People spill when they fill the clean-water tank of a floor scrubber robot. A dish round the filler catches it, and your pipe must carry it straight down through the tank, past the electronics, and out below.

The tank is HDPE with 3.5 walls. Datum: the outer face of its floor, at the outlet. The dish's floor is 270 above that, and the inlet lies 26 to one side of the outlet. Under the outlet a fixed cup waits, 21.5 across inside, its rim 6 below the datum. The tank lifts straight up and out, so the pipe must not catch in the cup.

With the dish brim-full, 14 deep, it should pass 1.5 L/min. The joints at both ends have clean water round them for years and may not leak into the pipe. There is no load but the water. 1,500 a year.

A straight pipe can run from dish to outlet, leaning 5.5°, so no bends or fittings are needed. I saw it from HDPE pipe, because HDPE welds to the tank and makes one tight piece; glue holds poorly on this plastic.

The pipe is 14 outside with a 1.5 wall. Its 11 mm bore has 95 mm², and 14 mm of water over it gives 0.6 × 95 mm² × 0.52 m/s, about 1.8 L/min.

The length is 274: 271 along the slope and 3 below the tank's floor. That short end makes the water drip clear of the floor instead of creeping along it. It stops about 2 above the cup's rim, so the tank lifts out freely, and at 14 across it drops its water well inside the 21.5 mm cup.

Both ends are cut square. With the lean, one edge stands about 0.4 above the dish's floor and the other lies below it, so the dish can drain.

The model, in build123d:

```python
"""Overflow pipe, drawn upright: z runs up its own axis, which leans 5.5° in the tank; z = 0 is where that axis meets the outer face of the tank's floor."""

import math
from build123d import *

CLEAN_Z = (232, 516)
DISH = (104, 116, 14)
DISH_Z = CLEAN_Z[1] - DISH[2]
OVERFLOW, OVERFLOW_TOP, OVERFLOW_AT = (14, 1.5), (96, -17), (122, -17)
CUT = Mode.SUBTRACT


def level(z, at=(0, 0)):
    return Plane((*at, z))


def tube(d, wall, z0, z1):
    with BuildPart() as length:
        with BuildSketch(level(z0)):
            Circle(d / 2)
            Circle(d / 2 - wall, mode=CUT)
        extrude(amount=z1 - z0)
    return length.part


OVERFLOW_L = round(math.dist((*OVERFLOW_TOP, DISH_Z), (*OVERFLOW_AT, CLEAN_Z[0])))
OVERFLOW_SPAN = (-3, OVERFLOW_L)

result = tube(*OVERFLOW, *OVERFLOW_SPAN)
```
